Needed: the upper end of a router's vertical axis, 400 a year. It bolts on top of the carriage block and holds screw, shafts and motor.

Origin: screw axis, at the block's top face; y to the rear. The block is 89 mm wide and reaches back to y 56, with M4 threads at (±36, 22.5) and (±36, 49.5) and 4 mm dowels at (±15, 50). Two 12 mm shafts with M5 threaded ends stand at (±28.5, 0) and end 3 mm above the block's top. The screw is 12 mm across up to 2 mm above the block's top, and the shoulder of its 8 mm journal lies at 3 mm. It runs in an 8 × 22 × 7 bearing, held by a spacer and thin nut 5.5 mm high together; a coupling follows closely. The motor stands on four posts with 10 mm M5 studs, on a 47.14 mm square about the screw.

A 52 mm spindle rises past, its axis at y −55. From y 32 backward, a fixed sheet passes 18 mm above the block. The drive can thrust 1.4 kN.

The fixed sheet caps the height at 18 mm, so I take 15 mm 6061 plate, milled and anodised, and sink whatever would stand up. The M4 heads go 6 mm down and lie below the surface where the sheet passes 3 mm above.

The bearing seat is 22 mm across and 12 mm deep from the top. The nut then stands only 0.5 mm proud, and the coupling can sit close. That leaves a 3 mm shoulder under the bearing: 1,400 N / (π × 22 × 3) = 7 MPa in shear.

The plate is as wide as the block, 89 mm, and reaches 34 mm forward of the screw to carry the front posts. The spindle's back comes to y −29, so the front edge gets a notch of 29 mm radius about the spindle's axis, which leaves 3 mm of air.

Shaft ends enter 3 mm pilots from below. Two dowel holes put the plate back in the same place after service, so the shafts stay parallel.

CAD program (build123d, mm):

```python
"""Top plate. The origin is on the screw's axis in the plate's upper face, 15 mm above the block's top; z points up."""

import math
from build123d import *

SIDES = (-1, 1)
UNDER_FACE = (Align.CENTER, Align.CENTER, Align.MAX)
PLATE = 15
LEAD = 0.5  # lead-in of bores and seats
PITCH = {3: 0.5, 4: 0.7, 5: 0.8, 6: 1, 8: 1.25}
TAP_DRILL = {3: 2.5, 4: 3.3, 5: 4.2, 6: 5, 8: 6.8}
CLEAR = {3: 3.4, 4: 4.5, 5: 5.5, 6: 6.6, 8: 9}
COUNTERBORE = {4: 8, 5: 9.5}
DOWEL_DEPTH = 6.5
DOWEL_FREE = 4.03
DOWEL_LEAD = 0.3
PILOT_DEPTH, PILOT_PLAY = 3, 0.02  # seats of the guide shafts' ends
BEARING_D, BEARING_W, SCREW_WAY = 19, 6, 14  # the bearing at the screw's lower end, which sits in another plate; SCREW_WAY is the screw's hole, here too
NEAR_D = 22
NEAR_SEAT = 12
POST_THREAD = 5
MOTOR_HOLES = 47.14
POST_HOLES = [(a * MOTOR_HOLES / 2, b * MOTOR_HOLES / 2) for a in SIDES for b in SIDES]
CARRIAGE_W = 89
X_BLOCK_BACK = 20
X_BLOCK_HOLES = [(a * 36, b * 13.5) for a in SIDES for b in SIDES]
X_BLOCK_DOWELS = {side: [(a * x, 14) for a in SIDES] for side, x in ((1, 15), (-1, 10))}  # differ on top and below
Z_AHEAD, SPINDLE_AHEAD = 36, 55
TOP_FRONT, TOP_NOTCH_R, TOP_CORNER, TOP_SINK, BOTTOM_FRONT, BOTTOM_SINK = 34, 29, 2, 6, 16, 2
Z_SHAFT_D, Z_SHAFT_X = 12, 28.5


def on(point, normal):
    """A place on a face: z points out of it."""
    return Plane(point, z_dir=normal).location


def drilled(points, normal, d, depth, point=False):
    with Locations(*[on(p, normal) for p in points]):
        Cylinder(d / 2, depth, align=UNDER_FACE, mode=Mode.SUBTRACT)
        if point:
            with Locations((0, 0, -depth)):
                Cone(0, d / 2, 0.3 * d, align=UNDER_FACE, mode=Mode.SUBTRACT)


def countersunk(points, normal, d, hole):
    with Locations(*[on(p, normal) for p in points]):
        Cone(hole / 2, d / 2, (d - hole) / 2, align=UNDER_FACE, mode=Mode.SUBTRACT)


def bored(points, normal, d, depth):
    """A flat-bottomed seat with its lead-in."""
    drilled(points, normal, d, depth)
    countersunk(points, normal, d + 2 * LEAD, d)


def tapped(points, normal, m, depth, through=False):
    drilled(points, normal, m, depth)
    if not through:
        drilled(points, normal, TAP_DRILL[m], depth + 2 * PITCH[m], point=True)


def dowelled(points, normal, d):
    drilled(points, normal, d, DOWEL_DEPTH + 1, point=True)
    countersunk(points, normal, d + 2 * DOWEL_LEAD, d)


def outline(corners):
    """A closed outline through corners (u, v) or (u, v, radius)."""
    with BuildSketch() as sketch:
        with BuildLine():
            Polyline(*[c[:2] for c in corners], close=True)
        make_face()
        for radius in sorted({c[2] for c in corners if len(c) > 2}):
            fillet([v for v in sketch.vertices() if any(c[2:] == (radius,) and math.dist(c[:2], (v.X, v.Y)) < 1e-6 for c in corners)], radius)
    return sketch.sketch


def mirrored(half):
    """The whole of an outline that is symmetric about u = 0."""
    return half + [(-c[0], *c[1:]) for c in reversed(half)]


def bearing_seat(motor):
    """Diameter and depth, at the motor or at the far end."""
    return (NEAR_D, NEAR_SEAT) if motor else (BEARING_D, BEARING_W)


def z_plate_outline(side):
    front, back = TOP_FRONT if side > 0 else BOTTOM_FRONT, Z_AHEAD + X_BLOCK_BACK
    with BuildSketch() as sketch:
        add(outline(mirrored([(CARRIAGE_W / 2 - TOP_CORNER, -front), (CARRIAGE_W / 2, TOP_CORNER - front), (CARRIAGE_W / 2, back)])))
        if side > 0:
            with Locations((0, -SPINDLE_AHEAD)):
                Circle(TOP_NOTCH_R, mode=Mode.SUBTRACT)
    return sketch.sketch


def z_plate_holes(side):
    return dict(shafts=[(s * Z_SHAFT_X, 0, -side * PLATE) for s in SIDES],
                screws=[(x, Z_AHEAD + y, 0) for x, y in X_BLOCK_HOLES],
                dowels=[(x, Z_AHEAD + y, -side * PLATE) for x, y in X_BLOCK_DOWELS[side]],
                posts=[(u, v, 0) for u, v in POST_HOLES if side > 0])


side = 1

holes, outward, inward = z_plate_holes(side), (0, 0, side), (0, 0, -side)
with BuildPart() as plate:
    extrude(z_plate_outline(side), PLATE, dir=inward)
    bored([(0, 0, 0)], outward, *bearing_seat(side > 0))
    drilled([(0, 0, 0)], outward, SCREW_WAY, PLATE)
    bored(holes["shafts"], inward, Z_SHAFT_D + PILOT_PLAY, PILOT_DEPTH)
    drilled(holes["shafts"], inward, CLEAR[5], PLATE)
    drilled(holes["screws"], outward, CLEAR[4], PLATE)
    drilled(holes["screws"], outward, COUNTERBORE[4], TOP_SINK if side > 0 else BOTTOM_SINK)
    dowelled(holes["dowels"], inward, DOWEL_FREE)
    if side > 0:
        tapped(holes["posts"], outward, POST_THREAD, PLATE, through=True)

result = plate.part
```
